This piece carries the outer arm of a spraying drone and swings down 90° with it when a lock sleeve is undone. Measure along the arm from the split face, outward positive.

- 1,800 a year, for outdoor, wet use.
- Arm: 40 mm carbon tube starting at 12, joined for good. A level 6 mm cross pin at 58 has 7.6 mm screw heads that seat 21.3 from the axis.
- Body side: a fork with an 11.2 mm gap holds a 6 mm pin tight at 0, 14 under the axis, with a 2 mm polyurethane washer, squeezed to 1.6, on each side of the gap. Its cheeks end 8 past the split face. Its floor is 8.75 behind the pin and stops the arm at 90°. A notch on top is 8.2 wide and 8.5 deep.
- Sleeve: bore 46.4 with an O-ring 46 x 1.5; its 43.7 mm lip pulls at 22. It comes on from the arm's end.
- Cables: a 21 mm way, 5 over the axis.
- 1.5 times full thrust puts 97 N m on the joint, upward.

A bonded tube, a round sleeve and a hinge meet here, so the body is turned from 6061-T6 and the tongue and tooth are milled. It is tumbled and anodised.

- **Tongue:** 8 mm wide, which fills the gap between the washers, and rounded to 8 mm about the pin. At about 2.9 kN the pin bears on it with 61 MPa. The hole is reamed to 6.05 mm, so the hinge turns here.
- **Stop:** a flat 8.75 mm under the pin lies on the fork's floor at 90°.
- **Tooth:** 8 mm wide in the 8.2 mm notch, opposite the pin, it keeps the halves from twisting.
- **Collar:** 46.2 mm across, with its shoulder at 22 for the sleeve's lip. The last 1.2 mm taper to 45.4, so that the O-ring climbs on without being cut.
- **Socket:** 52 mm deep and bored 40.2 mm for epoxy. Its outside is 43.5 mm, so the sleeve's lip slides over it.

CAD program (build123d, mm):

```python
"""Moving hinge half."""

from build123d import *

UP = (Align.CENTER, Align.CENTER, Align.MIN)
SOCKET_D, SOCKET_BORE = 43.5, 40.2  # the tube is bonded in with epoxy
MOVING_L = 64
WEB = 12
CABLE_WAY, CABLE_WAY_Z = 21, 5  # it passes over the knuckle
NOSE_D, NOSE_TIP_D = 46.2, 44
COLLAR_L, COLLAR_RAMP, COLLAR_END_D = 22, 1.2, 45.4  # the ramp leads the O-ring on
PIN_DROP = 14
TONGUE_HOLE = 6.05
KNUCKLE_R = 8
RELIEF, RELIEF_Z, STOP_L = 8.75, -5, 10.5  # at 90 degrees a flat under the tongue lies on the floor of the fork
TONGUE_W, TONGUE_CORNER = 8, 2.1
TOOTH_W = 8
LUG_D = 57
CROSS_X = (-28, 58)  # cross pins of the fixed and the moving half
CROSS_HOLE = 6.1
SPOT_D, SPOT_Y = 8, 21.3
EDGE = 0.5  # lead-in chamfers


def mirrored(points):
    return [(s * x, y) for x, y in points for s in (1, -1)]


def turn_about_x(profile):
    """Revolves a list of (x, diameter) into the part being built."""
    with BuildSketch() as section:
        Polygon(*[(x, d / 2) for x, d in profile], align=None)
    revolve(section.sketch, Axis.X)


def cut_cross_hole(x):
    """The way of a cross pin through a socket, with a flat for the screw head on each side."""
    with Locations(Location((x, 0, 0), (90, 0, 0))):
        Cylinder(CROSS_HOLE / 2, 2 * SOCKET_D, mode=Mode.SUBTRACT)
    with Locations(Location((x, SPOT_Y, 0), (-90, 0, 0)), Location((x, -SPOT_Y, 0), (90, 0, 0))):
        Cylinder(SPOT_D / 2, 2, align=UP, mode=Mode.SUBTRACT)


def knuckle_profile():
    """Seen along the pin: what stands out past the split face, on either side of it."""
    with BuildSketch(Plane.XZ) as profile:
        with Locations((0, -PIN_DROP)):
            Circle(KNUCKLE_R)
    return profile.sketch


def cut_cable_way():
    with Locations((0, 0, CABLE_WAY_Z)):
        Cylinder(CABLE_WAY / 2, 3 * WEB, rotation=(0, 90, 0), mode=Mode.SUBTRACT)


MOVING_OUTSIDE = [
    (-KNUCKLE_R, NOSE_TIP_D), (2 * EDGE, NOSE_D), (COLLAR_L - COLLAR_RAMP, NOSE_D), (COLLAR_L, COLLAR_END_D), (COLLAR_L, SOCKET_D),
    (MOVING_L - EDGE, SOCKET_D), (MOVING_L, SOCKET_D - 2 * EDGE)]
MOVING_INSIDE = [(MOVING_L, SOCKET_BORE + 2 * EDGE), (MOVING_L - EDGE, SOCKET_BORE), (WEB, SOCKET_BORE), (WEB, 0), (-KNUCKLE_R, 0)]

with BuildPart() as half:
    turn_about_x(MOVING_OUTSIDE + MOVING_INSIDE)
    cut_cable_way()
    with BuildSketch(Plane.YZ):  # the split face, beside tooth and tongue
        Circle(LUG_D)
        Rectangle(TOOTH_W, LUG_D, align=(Align.CENTER, Align.MIN), mode=Mode.SUBTRACT)
        Rectangle(TONGUE_W, LUG_D, align=(Align.CENTER, Align.MAX), mode=Mode.SUBTRACT)
    extrude(amount=-KNUCKLE_R, mode=Mode.SUBTRACT)
    with BuildSketch(Plane.XZ):  # the tongue's round
        Rectangle(2 * KNUCKLE_R, LUG_D, align=(Align.MAX, Align.MAX))
        add(Plane.XZ.to_local_coords(knuckle_profile()), mode=Mode.SUBTRACT)
    extrude(amount=LUG_D, both=True, mode=Mode.SUBTRACT)
    with BuildSketch(Plane.YZ):  # room for the fork
        with Locations(*mirrored([(TONGUE_W / 2 + LUG_D / 4, RELIEF_Z - LUG_D / 4)])):
            RectangleRounded(LUG_D / 2, LUG_D / 2, TONGUE_CORNER)
    extrude(amount=RELIEF, mode=Mode.SUBTRACT)
    with Locations((STOP_L, 0, -PIN_DROP - RELIEF)):  # the stop's flat
        Box(LUG_D, LUG_D, EDGE, align=(Align.MAX, Align.CENTER, Align.MAX), mode=Mode.SUBTRACT)
    with Locations(Location((0, 0, -PIN_DROP), (90, 0, 0))):
        Cylinder(TONGUE_HOLE / 2, SOCKET_D, mode=Mode.SUBTRACT)
    cut_cross_hole(CROSS_X[1])

result = half.part
```
